A servo rotor's iron core is 102 mm long, built up from 204 equal sheets of 0.5 mm, so 12,000 motors take about 2.4 million a year. Each sheet is pressed on a steel shaft seat of 28.07 h6 and carries, round its edge, a slice of eight bonded arc magnets of 25.25 mm inner radius, 3 mm thick and 38° wide, at 45° spacing. The core passes 32 N m at peak and turns at up to 4,500 rpm; sheets are aligned into three packs before pressing, and the packs stand 5° apart on the shaft.

Sheets in these numbers are stamped, in M400-50A. The outside is 50.5 mm, to match the magnets' inner radius.

Between neighbouring magnets there is a gap of 7°, or 3.1 mm at the core. A rib 2.8 mm wide and 1 mm high stands in each, so the magnets find their places while the adhesive cures.

The bore is 28 ±0.032 mm, which makes the press 0.025 to 0.10 mm tight. At the loosest, a plain ring would feel about 65 MPa, and 65 × π × 28 × 0.5 × 0.1 × 14 mm gives 4 N m a sheet. Its share of the peak is 32/204, or 0.16 N m, so no key is needed even though the holes soften the ring.

Eight 6 mm holes on a 39 mm circle take the stacking pins and save weight. They lie behind the middle of each magnet, where the flux parts to both sides and the iron is least needed.

CAD program (FreeCAD, mm):

```python
"""Rotor lamination."""

import FreeCAD as App
import Part
from FreeCAD import Vector

SHEET = 0.5
STATOR_BORE = 58
POLES = 8
AIR_GAP = 0.5
BAND_T = 0.25
MAGNET_T = 3
ROTOR_D = STATOR_BORE - 2 * AIR_GAP
CORE_D = ROTOR_D - 2 * (BAND_T + MAGNET_T)
CORE_BORE = 28
POLE_RIB_W = 2.8
POLE_RIB_H = 1
PIN_HOLE_D = 6
PIN_CIRCLE = 39

origin = Vector(0, 0, 0)
axis = Vector(0, 0, 1)

sheet = Part.makeCylinder(CORE_D / 2, SHEET)
sheet.rotate(origin, axis, 180 / POLES)  # seam under a rib

# ribs that place the magnets
rib = Part.makeBox(2 * POLE_RIB_H, POLE_RIB_W, SHEET,
                   Vector(CORE_D / 2 - POLE_RIB_H, -POLE_RIB_W / 2, 0))
corners = [e for e in rib.Edges if e.BoundBox.ZLength > SHEET / 2]
rib = rib.makeFillet(0.4, corners)
ribs = [rib.rotated(origin, axis, (i + 0.5) * 360 / POLES) for i in range(POLES)]
sheet = sheet.multiFuse(ribs).removeSplitter()

holes = [Part.makeCylinder(CORE_BORE / 2, SHEET)]
pin_hole = Part.makeCylinder(PIN_HOLE_D / 2, SHEET, Vector(PIN_CIRCLE / 2, 0, 0))
holes += [pin_hole.rotated(origin, axis, i * 360 / POLES) for i in range(POLES)]
sheet = sheet.cut(holes)

result = sheet
Part.show(result)
```
